The turret is the rotating middle of an autosampler tray and carries its sliding arm. Datum: the bearing face underneath, z=0, on the axis; x runs along the arm.
- Below: a 60×40 mm thrust washer.
- A sprung 45° cone round a 30 mm spindle centres it from above, at z=4 to 5.4, 33.7 to 36.5 mm across.
- Ring gear: 124.55 mm across, top at z=−14, holes at radius 58.5, at 25°, 200° and 292°.
- Arm's bushes: 7 mm, at x=±28, y=±9, z=31.
- Arm's end stops: x=±36, y=±13, z=33, 25 N.
- Cover screws: (46, −14) and (−46, 14), z=17.
- Cable bridge: 2.2 mm holes at (±28, 0), z=43.
- Board: holes at (−49.5, −15) and (−41.5, −15), z=6.
- An 11 mm flat cable passes down at x=−57 and is clipped at radius 57, 162°, z=−7.
- Room: radius 66 mm, down to z=−17.7.
- Wiped with ethanol; 3,000 a year.

Bearing, gear, bushes, cover and board all need seats in fixed places, so I put them on one injection moulding. Glass-filled PBT is stiff and stands ethanol.

A 3 mm plate lies on the thrust washer. Its hub opens upwards at 45°, so the sprung cone centres the turret and presses it down at once. From the plate's edge a skirt about 3.2 mm thick hangs to z=−17, with a recess 124.6 mm across for the ring gear. At 129 mm across it stays 1.4 mm inside the room allowed.

Two upright walls, 4.4 mm thick at the foot, hold the bushes. Their bores lie across the mould's opening, so they are drilled afterwards, which saves slides.

Two 3.2 mm ribs on each wall end at x=36 and serve as the arm's stops. With the wall they are 10.5 mm deep: 25 N × 30 mm / 118 mm³ gives about 6 MPa.

Posts in line with the walls carry the cable bridge on 2 mm pins.

The part in FreeCAD (millimetres):

```python
"""Turret."""

from math import radians, tan

import FreeCAD as App
import Part
from FreeCAD import Vector

DRAFT = 0.6
WALL = 3
DEEP_PILOT = 2.1
SMALL_PILOT = 1.75
TURRET_Z = 94
TURRET_R = 64.5
DRUM_BORE_R = 61.2
SEAM_H = 8
CHANNEL_H = 23
RING_TOP, RING_SCREW_R, RING_SCREW_ANGLES = -14, 58.5, (25, 200, 292)
BLOCK_X, STOP_X, TOWER_H = 28, 36, 43
CAP_SCREWS = [(46, -14), (-46, 14)]
LOOP_Z = 87
LOOP_R1 = 57
LOOP_ENDS = (-28, 162)
LINK_BOARD_AT, LINK_BOARD_HOLES = (-46.5, 0, 6), [(-3, -15), (5, -15)]
ARM_Z = 119
ROD_Y = 6
ROD_SPREAD = 9
BUSH_D, BUSH_Z = 7, ARM_Z + ROD_Y - TURRET_Z

ORIGIN = Vector(0, 0, 0)
AXIS_Z = Vector(0, 0, 1)


def rectangle(x0, x1, y0, y1, z, radius=0):
    """A rectangular wire at height z, with rounded corners if a radius is given."""
    if not radius:
        return Part.makePolygon([Vector(x0, y0, z), Vector(x1, y0, z), Vector(x1, y1, z), Vector(x0, y1, z), Vector(x0, y0, z)])
    centres = [(x1 - radius, y1 - radius), (x0 + radius, y1 - radius), (x0 + radius, y0 + radius), (x1 - radius, y0 + radius)]
    arcs = [Part.makeCircle(radius, Vector(x, y, z), AXIS_Z, 90 * i, 90 * i + 90) for i, (x, y) in enumerate(centres)]
    edges = []
    for arc, following in zip(arcs, arcs[1:] + arcs[:1]):
        edges += [arc, Part.makeLine(arc.Vertexes[-1].Point, following.Vertexes[0].Point)]
    return Part.Wire(edges)


def pad(x0, x1, y0, y1, z0, z1, radius=0, angle=DRAFT):
    """A rectangular pad from z0 to z1; its sides lean in by the draft angle."""
    lean = abs(z1 - z0) * tan(radians(angle))
    root = rectangle(x0, x1, y0, y1, z0, radius)
    end = rectangle(x0 + lean, x1 - lean, y0 + lean, y1 - lean, z1, radius - lean if radius else 0)
    return Part.makeLoft([root, end], True, True)


def boss(d, z0, z1, angle=DRAFT):
    """A round boss or cored hole, d across at z1 and wider by its draft at z0."""
    height = abs(z1 - z0)
    base, direction = Vector(0, 0, z0), Vector(0, 0, z1 - z0)
    if not angle:
        return Part.makeCylinder(d / 2, height, base, direction)
    root = d / 2 + height * tan(radians(angle))
    return Part.makeCone(root, d / 2, height, base, direction)


def turned(points):
    """Revolves a profile of (radius, height) about Z."""
    profile = Part.makePolygon([Vector(r, 0, z) for r, z in points + points[:1]])
    return Part.Face(profile).revolve(ORIGIN, AXIS_Z, 360)


reamed = True

turret = turned([(16.8, 0), (DRUM_BORE_R, 0), (DRUM_BORE_R + 0.15, RING_TOP), (62.3, RING_TOP), (62.35, RING_TOP - 3), (TURRET_R + 0.1, RING_TOP - 3),
                 (TURRET_R - 0.2, SEAM_H), (62.2, SEAM_H), (62.1, WALL), (20, WALL), (19.9, 5.4), (18.25, 5.4), (16.85, 4)])
added = []
removed = []

for a in RING_SCREW_ANGLES:
    at = Vector(RING_SCREW_R, 0, 0)
    added.append(pad(-3.3, 5.3, -3.3, 3.3, 0, RING_TOP, 2.4).translated(at).rotated(ORIGIN, AXIS_Z, a))
    removed.append(boss(DEEP_PILOT, RING_TOP, 0).translated(at).rotated(ORIGIN, AXIS_Z, a))

# walls for the bushes; their ribs are the arm's end stops
walls = [pad(BLOCK_X - 2.2, BLOCK_X + 2.2, -15.7, 15.7, WALL, BUSH_Z + 5.5)]
for y in (-14.1, 14.1):
    walls.append(pad(BLOCK_X, STOP_X + 0.3, y - 1.6, y + 1.6, WALL, BUSH_Z + 5.5))
walls.append(pad(BLOCK_X - 2.2, BLOCK_X + 2.2, -3, 3, WALL, TOWER_H))
walls.append(boss(2, TOWER_H, TOWER_H + 1.8, 0).translated(Vector(BLOCK_X, 0, 0)))
bushes = []
if reamed:
    for y in (-ROD_SPREAD, ROD_SPREAD):
        bushes.append(Part.makeCylinder(BUSH_D / 2, STOP_X - BLOCK_X + 4, Vector(BLOCK_X - 3, y, BUSH_Z), Vector(1, 0, 0)))
for a in (0, 180):
    added += [s.rotated(ORIGIN, AXIS_Z, a) for s in walls]
    removed += [s.rotated(ORIGIN, AXIS_Z, a) for s in bushes]

for x, y in CAP_SCREWS:
    added.append(boss(6.2, WALL, CHANNEL_H - 6).translated(Vector(x, y, 0)))
    removed.append(boss(DEEP_PILOT, CHANNEL_H - 6, WALL).translated(Vector(x, y, 0)))

board_x, board_y, board_z = LINK_BOARD_AT
added.append(pad(-6, 6, 6, 8, WALL, board_z).translated(Vector(board_x, board_y, 0)))
for x, y in LINK_BOARD_HOLES:
    at = Vector(board_x + x, board_y + y, 0)
    added.append(boss(5, WALL, board_z).translated(at))
    removed.append(boss(SMALL_PILOT, board_z, 0, 0).translated(at))

# slot and rib for the flat cable
removed.append(Part.makeBox(3.2, 15, WALL, Vector(-LOOP_R1 - 1.6, -7.5, 0)))
rib = pad(0.15, 2.25, -3.5, 3.5, 0, LOOP_Z - 6 - TURRET_Z)
added.append(rib.translated(Vector(LOOP_R1, 0, 0)).rotated(ORIGIN, AXIS_Z, LOOP_ENDS[1]))

turret = turret.multiFuse(added).removeSplitter()
result = turret.cut(removed).removeSplitter()
Part.show(result)
```
